Joins a robot's wheel to its motor shaft; no other bearing supports the wheel. Distances are along the shaft from the motor's face.

- Shaft: 5 mm, ending at 23, with a flat to 4.5 mm over its last 15 mm. The hub must find its place endwise without a gauge.
- A fixed bracket reaches out to 2; keep 1 mm of air.
- Wheel: mounting face at 29.4, in a recess 57.5 mm across and 0.4 deep. Its bore is 28 mm, slightly wider at the mouth.
- Three M4 bolts hold the wheel, on a 48 mm circle, with their heads on the motor side.
- On the same circle, 30° to one side of each bolt, three M4 tips stand 1.4 mm out of the mounting face.
- The wheel must come off the shaft with hand tools.
- Torque 0.45 N m; side load 20 N, at times 40, applied 26 mm beyond the mounting face.
- 4,000 a year.

Wheel run-out depends on bore, spigot and flange face being true to each other, so this is a turned part, in 6061-T6. The 5 mm H7 bore is blind and 20 mm deep: the shaft's end meets its floor and leaves 1 mm to the bracket.

An M4 screw through the 22 mm boss bears on the flat, 10 mm from the boss's end, where a key reaches it between wheel and bracket. The bore is reamed after that cross hole, which clears its burr.

The 56.8 mm flange drops into the wheel's recess, and a 27.9 mm spigot, 3 mm long, centres the wheel. The flange is 6.4 mm thick with six bolt holes. Between them are six reliefs, 6.5 mm wide and 3 deep, for the protruding tips. Only three of each are used, but the hub then fits in any of six positions. A 24 mm hollow in the spigot's end takes out about 7 g.

The part in build123d (millimetres):

```python
"""Hub. z = 0 at the end of the boss, 3 mm from the motor's face; +z points away from the motor."""

from build123d import *

M4 = 4
WHEEL_BORE = 28
BOLT_CIRCLE = 48
BOLT_HOLE = 4.5
HUB_L, FLANGE_D, FLANGE_T, BOSS_D = 26.4, 56.8, 6.4, 22
BOSS_L = HUB_L - FLANGE_T
SPIGOT_D, SPIGOT_L = WHEEL_BORE - 0.1, 3  # centres the wheel
HUB_BORE, HUB_CHAMFER = 5, 0.5  # H7 for the NEMA 17 shaft
HUB_HOLLOW_D, HUB_HOLLOW_DEEP = 24, 6  # in the spigot
RELIEF_D, RELIEF_DEEP = 6.5, 3  # in the flange's face, over the tips of the wheel bolts
FLANGE_HOLES, FLANGE_HOLE_ANGLE = 6, 30
LOCK_AT = 10
LOCK_M = M4
LOCK_MOUTH = 4.8
HUB_GAP = 1  # to the bracket
SHAFT_OUT = 23
BRACKET_T = 2
HUB_AT = BRACKET_T + HUB_GAP  # from the motor's face
HUB_BORE_DEEP = SHAFT_OUT - HUB_AT  # the shaft's end bears on the bore's floor and sets the gap
UP = (Align.CENTER, Align.CENTER, Align.MIN)
DOWN = (Align.CENTER, Align.CENTER, Align.MAX)


def turned(outline):
    """The solid that an outline of (radius, z) sweeps about z."""
    with BuildPart() as solid:
        with BuildSketch(Plane.XZ):
            Polygon(*outline, align=None)
        revolve(axis=Axis.Z)
    return solid.part


bore, boss, flange, spigot, c = HUB_BORE / 2, BOSS_D / 2, FLANGE_D / 2, SPIGOT_D / 2, HUB_CHAMFER
end, hollow = HUB_L + SPIGOT_L, HUB_HOLLOW_D / 2
with BuildPart() as hub:
    add(turned([(bore, c), (bore + c, 0), (boss - c, 0), (boss, c), (boss, BOSS_L), (flange - c, BOSS_L), (flange, BOSS_L + c),
                (flange, HUB_L - c), (flange - c, HUB_L), (spigot, HUB_L), (spigot, end - c), (spigot - c, end),
                (hollow, end), (hollow, end - HUB_HOLLOW_DEEP), (0, end - HUB_HOLLOW_DEEP), (0, HUB_BORE_DEEP), (bore, HUB_BORE_DEEP)]))
    with PolarLocations(BOLT_CIRCLE / 2, FLANGE_HOLES, FLANGE_HOLE_ANGLE):
        Cylinder(BOLT_HOLE / 2, HUB_L, align=UP, mode=Mode.SUBTRACT)
    with Locations((0, 0, HUB_L)), PolarLocations(BOLT_CIRCLE / 2, FLANGE_HOLES):  # between the holes, so that the hub fits in all six positions
        Cylinder(RELIEF_D / 2, RELIEF_DEEP, align=DOWN, mode=Mode.SUBTRACT)
    with BuildSketch(Plane.YZ):  # M4 for the locking screw
        with Locations((0, LOCK_AT)):
            Circle(LOCK_M / 2)
    extrude(amount=boss, mode=Mode.SUBTRACT)
    with Locations(Plane((boss, 0, LOCK_AT), (0, 1, 0), (1, 0, 0))):
        Cone(0, LOCK_MOUTH / 2, LOCK_MOUTH / 2, align=DOWN, mode=Mode.SUBTRACT)

result = hub.part
```
